- Why it exists: a servomotor's encoder sits on the shaft, and its body must not turn. It must still follow the shaft's run-out, 0.05 mm, and its small end play.
- Datum: shaft axis; the part lies in the plane square to it.
- Encoder body: M2.5 threads at (0, ±14), button heads 4.7 across. Round each thread a foot 6 across stands 1 mm proud, so the rest of the face is clear of the part.
- Carrier plate: M3 threads at (±23.5, 0), cap heads 5.5 across. The plate has a 35 mm square window, so the middle is free.
- Shaft passing through: 11 across.
- Side force on the encoder's bearing: a few newtons at most.
- Any play or softness in twist shows up as position error.
- Quantity: 10,000 a year.

Stiff in twist and soft sideways is what a frame of thin blades gives, and it can be one flat stamping. I use 0.3 mm hard 301 strip, which needs no heat treatment afterwards.

The frame is 28.7 mm square. A slit along each side leaves a blade 0.7 mm wide beside a stiff middle plate. Two opposite blades join the tabs for the carrier, the other two the pads for the encoder. Twist pulls along the blades; run-out only bends them.

For run-out along x, four half-blades about 9.65 mm long bend: 4 x 12 x 190,000 x 0.0086 / 9.65³ = 87 N/mm if their ends are rigid, and a little less in practice, or about 4 N for 0.05 mm. Along y the pads leave half-blades of 9.15 mm, and the same sum gives 102 N/mm, or about 5 N: still a few newtons. End play bends the thin sheet out of its plane.

The pads are 5 mm across, to seat the button heads, and the tabs 6.5 mm. A 13 mm hole clears the shaft by 1 mm all round.

CAD program (OpenSCAD, mm):

```openscad
// Torque arm. A stiff plate with a spring blade along each side, fast to the carrier on x and to the encoder on y.
// Torque pulls along the blades (460 N m/rad); run-out and play only bend them (80 N/mm along x, 4 N for 0.05; about 5 N along y).

$fn = 96;

ARM_T = 0.3;
ARM_BLADE_W = 0.7;
ARM_SLIT = 1;
ARM_POST_W = 2;
ARM_TAB_W = 6.5;
ARM_NECK_W = 4;
ARM_PAD_D = 5;
ARM_BORE = 13;
ARM_SCREW_R = 23.5;
ENCODER_SCREW_R = 14;
ARM_HOLE = 3.4;    // for M3
SMALL_HOLE = 2.7;  // for M2.5
ARM_SCREWS = [[ARM_SCREW_R, 0], [-ARM_SCREW_R, 0]];
ENCODER_SCREWS = [[0, ENCODER_SCREW_R], [0, -ENCODER_SCREW_R]];

outer = 2 * ENCODER_SCREW_R + ARM_BLADE_W;
blade = ENCODER_SCREW_R - ARM_BLADE_W / 2;

module at(points) {
    for (p = points) translate(p) children();
}

module round_outer(r) {
    offset(r = r) offset(delta = -r) children();
}

module round_inner(r) {
    offset(r = -r) offset(delta = r) children();
}

module slit() {
    hull()
        for (s = [-1, 1])
            translate([0, s * (blade - ARM_POST_W - ARM_SLIT / 2)])
                circle(d = ARM_SLIT);
}

module plate() {
    difference() {
        union() {
            offset(r = ARM_POST_W / 2) square(outer - ARM_POST_W, center = true);
            square([2 * ARM_SCREW_R, ARM_NECK_W], center = true);
            at(ARM_SCREWS) circle(d = ARM_TAB_W);
        }
        for (a = [0 : 90 : 270])
            rotate(a) translate([blade - ARM_SLIT / 2, 0]) slit();
        at(ENCODER_SCREWS) circle(r = ARM_PAD_D / 2 + ARM_SLIT);
    }
    at(ENCODER_SCREWS) {
        square([2 * ARM_PAD_D, ARM_BLADE_W], center = true);
        circle(d = ARM_PAD_D);
    }
}

linear_extrude(height = ARM_T)
    difference() {
        round_inner(ARM_T) round_outer(ARM_T) plate();
        circle(d = ARM_BORE);
        at(ARM_SCREWS) circle(d = ARM_HOLE);
        at(ENCODER_SCREWS) circle(d = SMALL_HOLE);
    }
```
